In the floor of an electrical cabinet there is an opening through which a fitter reaches two sensors below. It needs a lid that also lets the sensors' cables through. All positions are from the middle of the opening.

- Opening: 160 x 120 mm, corners of 20 mm radius, in a flat 4 mm steel floor.
- Two M5 threads in the floor, 90 mm either side of the middle, along the long direction.
- Two 3 mm cables rise at the middle. They pass a rubber grommet made for a 25 mm hole in a 2 mm panel.
- Free floor around: 180 mm each way along, 145 mm across. Free height: 45 mm.
- Indoors, with some dust. No load beyond a resting hand.
- It comes off with one tool. Yearly need: 300.

The grommet settles the thickness: 2 mm. A flat DC01 sheet of that gauge carries a hand over a 120 mm gap, so no folds are needed, and the laser cuts outline and holes in one go.

The cover measures 200 x 160 mm and so laps the opening by 20 mm all round. That lap keeps dust from falling straight through and puts the two screws, at 90 mm, in the middle of the 20 mm strip at each end. Their holes are 5.5 mm. Two screws are enough for a lid that lies on a flat floor.

The 25 mm hole sits in the centre, where the cables rise. The outer corners are rounded to 10 mm, as hands reach past them. Powder coating protects the cut edges.

CAD program (CadQuery, mm):

```python
"""Hand cover."""

import cadquery as cq

WIRE_HOLE_D = 25
HAND_HOLE, HAND_LAP, HAND_COVER_T = (160, 120), 20, 2  # in the cabinet's floor, to reach the pallet sensors
CLEAR = {3: 3.4, 4: 4.5, 5: 5.5, 6: 6.6, 8: 9, 10: 11, 12: 13.5}

HAND_SCREWS = [(side * (HAND_HOLE[0] + HAND_LAP) / 2, 0) for side in (-1, 1)]

x, y = (size / 2 + HAND_LAP for size in HAND_HOLE)
cover = (
    cq.Workplane("XY")
    .box(2 * x, 2 * y, HAND_COVER_T, centered=(True, True, False))
    .edges("|Z")
    .fillet(10)
    .faces(">Z")
    .workplane(origin=(0, 0, HAND_COVER_T))
    .hole(WIRE_HOLE_D)
    .pushPoints(HAND_SCREWS)
    .hole(CLEAR[5])
)

result = cover
```
